Design the bracket that holds a granulator's sheet-metal side covers to its deck. There is one at each of the four corners, and a single design should serve all of them: 600 a year.

Datum: the deck's top, at the bracket's middle.
- The 2 mm cover lies with its inside face flush with the end of the deck. Two M8 x 12 screws hold it, 81 to each side and 77 up.
- At one front corner a thick door catch is also screwed on through the cover, with M8 screws 81 to each side and 8 up.
- The flat of the deck ends 93 outboard. An inner wall stands 100 inboard; its foot reaches to 75 inboard and starts 8.5 behind the cover.
- People push the machine by its covers. Allow 500 N on one bracket, square to the cover at the upper screws.
- The screws are reached from outside only.

With access from outside only, the bracket has to hold the threads itself. It is a flat S235 plate, 186 wide, 94 high and 8 thick, standing on the deck's end and welded there. The cover lies flat against it.

The thread sets the thickness: 8 mm gives an M8 screw one diameter of engagement, and it just passes in front of the wall's foot at 8.5. Bending asks for less. 500 N at 77 mm is 38.5 N·m, which on the section of 115 x 8 that the weld holds makes 31 MPa.

A bead in front would hold the cover off, so the weld is a fillet along the plate's back, with a throat of 4. The wall's foot lies behind only the inboard 18 mm of the plate, but the left wall slides its last 25 mm into place along the deck. The fillet therefore runs from 45 inboard to 70 outboard, where it also clears the lower threads. 38.5 N·m on a section of 115 x 4 makes 126 MPa, a little over half the yield point of S235. A push on the cover pulls at the fillet's root, so it must be fused right into the corner.

The width runs to the start of the deck's bend and leaves 12 mm outside each hole's centre. The top ends 17 above the upper screws, with its corners rounded 8.

All four brackets have the lower pair of threads, though only one carries the door catch. Two more tapped holes cost less than a second part to store and mix up. The outline is laser-cut; the holes are drilled and tapped.

The model, in build123d:

```python
"""Cover bracket. z is the height over the floor, so the deck's top is at z = 141; y = 0 is the face against the cover."""

from build123d import *

UP = (0, 0, 1)
RIGHT = (1, 0, 0)
FRONT = (0, -1, 0)
BACK = (0, 1, 0)
SIDES = (-1, 1)
CUT = Mode.SUBTRACT


def at(x, y, z, way=UP):
    """A place on a face, its z axis pointing out of the work."""
    return Location(Plane((x, y, z), x_dir=Vector(BACK).cross(Vector(way)) if way[0] or way[2] else RIGHT, z_dir=way))


def outline(points):
    """A sketch through corners (u, v) or (u, v, radius)."""
    with BuildSketch(mode=Mode.PRIVATE) as sketch:
        Polygon(*[p[:2] for p in points], align=None)
        for u, v, radius in (p for p in points if len(p) == 3):
            fillet(sketch.vertices().sort_by_distance((u, v, 0))[0], radius)
    return sketch.sketch


def extrude_y(sketch, y0, y1, mode=Mode.ADD):
    """A sketch in (x, z), from y0 to y1."""
    extrude(Plane.XZ.offset(-y0) * sketch, y1 - y0, dir=BACK, mode=mode)


def drill(places, d, depth, pointed=False):
    with Locations(*places):
        Cylinder(d / 2, depth, align=(Align.CENTER, Align.CENTER, Align.MAX), mode=CUT)
        if pointed:
            with Locations((0, 0, -depth)):
                Cone(0, d / 2, 0.3 * d, align=(Align.CENTER, Align.CENTER, Align.MAX), mode=CUT)


UNDER = 135
DECK_THICK = 6
DECK = UNDER + DECK_THICK
BRACKET_HALF = 93
BRACKET_TOP = 235
BRACKET_THICK = 8
COVER_SCREW_HALF = 81
COVER_SCREW_Z = 218
CATCH_SCREW_Z = 149

with BuildPart() as part:
    extrude_y(outline([(-BRACKET_HALF, DECK), (BRACKET_HALF, DECK), (BRACKET_HALF, BRACKET_TOP, 8), (-BRACKET_HALF, BRACKET_TOP, 8)]), 0, BRACKET_THICK)
    drill([at(k * COVER_SCREW_HALF, 0, z, FRONT) for z in (COVER_SCREW_Z, CATCH_SCREW_Z) for k in SIDES], 8, BRACKET_THICK)

result = part.part
```
